- Holds the operator's handlebar out in front of a hanging gripper's neck.
- Datum: the point where the boom's level axis meets the front face of the neck, a 31.75 mm square steel tube.
- Far end: the back of a steel clamp plate, 74 x 56 mm, crosses the axis 222 mm ahead. The plate leans 13 degrees, its top toward the neck.
- Load: a 100 N push, 350 mm below the far end, and an allowance of 120 N for handlebar and controls, acting 280 mm ahead of the datum.
- Indoor workshop. Keep it light.
- One per gripper, 20 grippers a year.

The push gives 35 N m and the weight 34 N m, so the joint at the neck sees 69 N m. A sideways push adds twist, so a closed section suits better than a flat or an angle.

I take 31.75 mm square S355 tube with a 2 mm wall, the same width as the neck, so the side walls line up at the weld. Its section modulus is about 2,100 mm³, which gives 33 MPa. That is low, but the weld sits at the most loaded end.

The tube is sawn square at the neck and at 13 degrees at the plate, 222 mm long on its axis, so it needs no other shaping. Welding shuts both ends. A 4 mm hole in the underside, at mid-length, lets the hot air out.

The model, in build123d:

```python
"""Boom, stood on end: the origin is the datum at the neck, z runs ahead along the axis, and +x is the boom's top."""

import math
from typing import NamedTuple
from build123d import *

HANDLE_Y = -260
LEAN = 13
NECK = 31.75
NECK_WALL = 2
TUBE_R = 3
CLAMP_PLATE_T = 6.35
CLAMP = (48, 22.225, 15.875)
CLAMP_GAP = 0.5
CLAMP_W = CLAMP_GAP + CLAMP[2]
UP = (0, 0, 1)
RIGHT = (1, 0, 0)
BACK = (0, 1, 0)
STANDING = (Align.CENTER, Align.CENTER, Align.MIN)


class Drilling(NamedTuple):
    at: tuple
    along: tuple
    d: float
    depth: float
    kind: str = "plain"  # plain, tap or ream
    blind: bool = False
    pitch: float = 0
    sink: float = 0  # diameter of a 90 degree countersink

    @property
    def core(self):
        return round(self.d - {"plain": 0, "tap": self.pitch, "ream": 0.2 if self.d < 13 else 0.5}[self.kind], 1)

    @property
    def drilled(self):
        return self.depth + self.blind * {"plain": 0, "tap": 3 * self.pitch, "ream": 0.5}[self.kind]


def at(spot, z=UP, x=None):
    return Plane(origin=spot, x_dir=x or (RIGHT if abs(z[0]) < 0.5 else UP if abs(z[2]) < 1e-6 else BACK), z_dir=z).location


def rod(d, length, spot=(0, 0, 0), along=UP, mode=Mode.ADD):
    with Locations(at(spot, along)):
        Cylinder(d / 2, length, align=STANDING, mode=mode)


def bore(d, length, spot=(0, 0, 0), along=UP):
    rod(d, length, spot, along, Mode.SUBTRACT)


def drill(holes):
    for h in holes:
        spot, way = Vector(h.at), Vector(h.along)
        bore(h.d, h.depth + 0.5, spot - way * 0.5, h.along)
        if h.blind:
            bore(h.core, h.drilled, spot, h.along)
            with Locations(at(spot + way * h.drilled, h.along)):
                Cone(h.core / 2, 0, 0.3 * h.core, align=STANDING, mode=Mode.SUBTRACT)
        if h.sink:
            with Locations(at(spot, h.along)):
                Cone(h.sink / 2, 0, h.sink / 2, align=STANDING, mode=Mode.SUBTRACT)


def outline(points, plane=Plane.XY):
    """A closed figure; a third number rounds that corner."""
    with BuildSketch() as figure:
        with BuildLine():
            Polyline([p[:2] for p in points], close=True)
        make_face()
        for p in points:
            if len(p) > 2:
                fillet(figure.vertices().sort_by_distance((*p[:2], 0))[0], p[2])
    return plane * figure.sketch


def rounded(w, h, r, z0, z1, mode=Mode.ADD):
    extrude(outline([(-w / 2, -h / 2, r), (w / 2, -h / 2, r), (w / 2, h / 2, r), (-w / 2, h / 2, r)], Plane.XY.offset(z0)), z1 - z0, UP, mode=mode)


def square_tube(w, h, wall, length, start=0, end=0, r=TUBE_R):
    """Tube along z from 0; start and end are mitres that rise toward +x."""
    rounded(w, h, r, -w * bool(start), length + w * bool(end))
    rounded(w - 2 * wall, h - 2 * wall, max(r - wall, 0.1), -w, length + w, Mode.SUBTRACT)
    for z, mitre, keep in ((0, start, Keep.TOP), (length, end, Keep.BOTTOM)):
        if mitre:
            split(bisect_by=Plane((0, 0, z), z_dir=(-math.sin(math.radians(mitre)), 0, math.cos(math.radians(mitre)))), keep=keep)


BOOM_W = CLAMP_W + CLAMP_PLATE_T
BOOM_L = -NECK / 2 - HANDLE_Y - BOOM_W * math.cos(math.radians(LEAN))
BOOM_HOLES = [Drilling((-NECK / 2, 0, BOOM_L / 2), RIGHT, 4, NECK_WALL + 0.5)]  # vent
w = NECK
h = NECK
wall = NECK_WALL
length = BOOM_L
start = 0
end = -LEAN
holes = BOOM_HOLES
r = TUBE_R

with BuildPart() as tube:
    square_tube(w, h, wall, length, start, end, r)
    drill(holes)

result = tube.part
```
